Round the code disc of an optical encoder, a ring must keep out dust, hold the light source and carry a circuit board. It stands on a metal base, the datum, round a land 34.8 mm across and 0.8 mm high. The disc, 33 mm across, spins between 2.2 and 3.2 mm above it. The circuit board lies at 10 mm, and two M2 screws at x 0, y ±19.8 pass through board and ring into the base. The LED hangs from that board at x 14.5 mm: its can is 4.7 mm across, its flange 5.4 mm, with the flange's front at 9.1 mm and the lens tip at 4.0 mm. A detector board 18 mm wide and 0.8 mm thick leaves along +x on the base, with a connector from x 19.5 mm outward. Temperature reaches 95 °C; 20,000 a year.

Ring, screw posts and lamp holder make one moulding, in PBT with 30% glass, which stays stiff at 95 °C. It parts at the face that carries the board, and the ring's walls have draft.

The wall is 1.3 mm, from 35 mm inside to 37.6 mm outside. It fits over the land with 0.1 mm all round, leaves about 1 mm to the disc and stays clear of the connector. Two posts of 4.8 mm with 2.2 mm holes carry the screws' clamping force from board to base.

The LED's beam must fall square on the tracks, so its can is guided in a 4.8 mm bore through a block that hangs 5.5 mm down from the board's face. The block ends 1.3 mm above the disc. A counterbore of 5.7 mm takes the flange.

At the foot, an opening 1 mm high lets the detector board out, with 0.2 mm above it and at its sides.

CAD program (FreeCAD, mm):

```python
"""Dust ring. Closes the gap round the disc, carries the main board, and holds the LED over the tracks.

The face of the base on which it stands is at z = 99.5 here, and the board's face at z = 109.5; x and y are as in the brief.
"""

import math
import FreeCAD as App
import Part
from FreeCAD import Vector

DRAFT = 1
STOCK = 0.5
PLATFORM_Z = 94.5
BASE_D = 37.6
BASE_T = 5
BASE_Z1 = PLATFORM_Z + BASE_T
POST_R = 19.8
POST_D = 4.8
POST_HOLE = 2.2
DUST_H, DUST_WALL = 10, 1.3
MAIN_Z = BASE_Z1 + DUST_H
SENSOR_X0, SENSOR_X1, SENSOR_W, SENSOR_T = 10.6, 22.5, 18, 0.8  # the detector board
SENSOR_PLAY, BOARD_R = 0.2, 1
TRACK_R = 14.5
CHIP_Z = BASE_Z1 + SENSOR_T
LED_D = 4.7
LED_FLANGE = 5.4
LED_FLANGE_T = 0.3
LED_Z = 108.9
LED_BLOCK_Z = 104
LED_BLOCK_W = 7.6
LED_PLAY = 0.05


def slope(height, angle=DRAFT):
    return height * math.tan(math.radians(angle))


POST_POINTS = [(0, POST_R), (0, -POST_R)]


def section(points):
    """A half section for a revolve about z, from (radius, z) points."""
    corners = [Vector(r, 0, z) for r, z in points]
    return Part.Face(Part.makePolygon(corners + corners[:1]))


def rounded_rectangle(x0, x1, width, radius, z):
    """A wire at height z, centred on the x axis, with rounded corners."""
    y = width / 2
    up = Vector(0, 0, 1)
    return Part.Wire([
        Part.makeLine(Vector(x0 + radius, -y, z), Vector(x1 - radius, -y, z)),
        Part.makeCircle(radius, Vector(x1 - radius, -y + radius, z), up, 270, 360),
        Part.makeLine(Vector(x1, -y + radius, z), Vector(x1, y - radius, z)),
        Part.makeCircle(radius, Vector(x1 - radius, y - radius, z), up, 0, 90),
        Part.makeLine(Vector(x1 - radius, y, z), Vector(x0 + radius, y, z)),
        Part.makeCircle(radius, Vector(x0 + radius, y - radius, z), up, 90, 180),
        Part.makeLine(Vector(x0, y - radius, z), Vector(x0, -y + radius, z)),
        Part.makeCircle(radius, Vector(x0 + radius, -y + radius, z), up, 180, 270),
    ])


def tapered(x0, x1, width, radius, z0, z1, angle=DRAFT):
    """A rounded prism from z0 to z1 that narrows toward z1."""
    d = slope(abs(z1 - z0), angle)
    return Part.makeLoft([
        rounded_rectangle(x0, x1, width, radius, z0),
        rounded_rectangle(x0 + d, x1 - d, width - 2 * d, radius - d, z1),
    ], True, True)


DUST_ID = BASE_D - 2 * DUST_WALL


def sensor_pocket():
    x0 = SENSOR_X0 - SENSOR_PLAY
    return tapered(x0, x0 + SENSOR_X1, SENSOR_W + 2 * SENSOR_PLAY, BOARD_R,
                   BASE_Z1, CHIP_Z + SENSOR_PLAY, 2 * DRAFT)


lean = slope(DUST_H, 0.6 * DRAFT)
block = tapered(TRACK_R - LED_BLOCK_W / 2, BASE_D / 2 - STOCK, LED_BLOCK_W, 1, MAIN_Z, LED_BLOCK_Z)

ring = section([
    (DUST_ID / 2, BASE_Z1),
    (BASE_D / 2 - lean, BASE_Z1),
    (BASE_D / 2, MAIN_Z),
    (DUST_ID / 2 - lean, MAIN_Z),
]).revolve(Vector(0, 0, 0), Vector(0, 0, 1), 360)

posts = [Part.makeCone(POST_D / 2 - lean, POST_D / 2, DUST_H, Vector(x, y, BASE_Z1)) for x, y in POST_POINTS]
holes = [Part.makeCone(POST_HOLE / 2 + lean, POST_HOLE / 2, DUST_H, Vector(x, y, BASE_Z1)) for x, y in POST_POINTS]
led_hole = Part.makeCylinder(LED_D / 2 + LED_PLAY, DUST_H, Vector(TRACK_R, 0, LED_BLOCK_Z))
led_flange = Part.makeCylinder(LED_FLANGE / 2 + 3 * LED_PLAY, DUST_H, Vector(TRACK_R, 0, LED_Z - LED_FLANGE_T))

ring = ring.multiFuse(posts + [block]).removeSplitter()
for tool in holes + [led_hole, led_flange, sensor_pocket()]:
    ring = ring.cut(tool)

result = ring.removeSplitter()
Part.show(result)
```
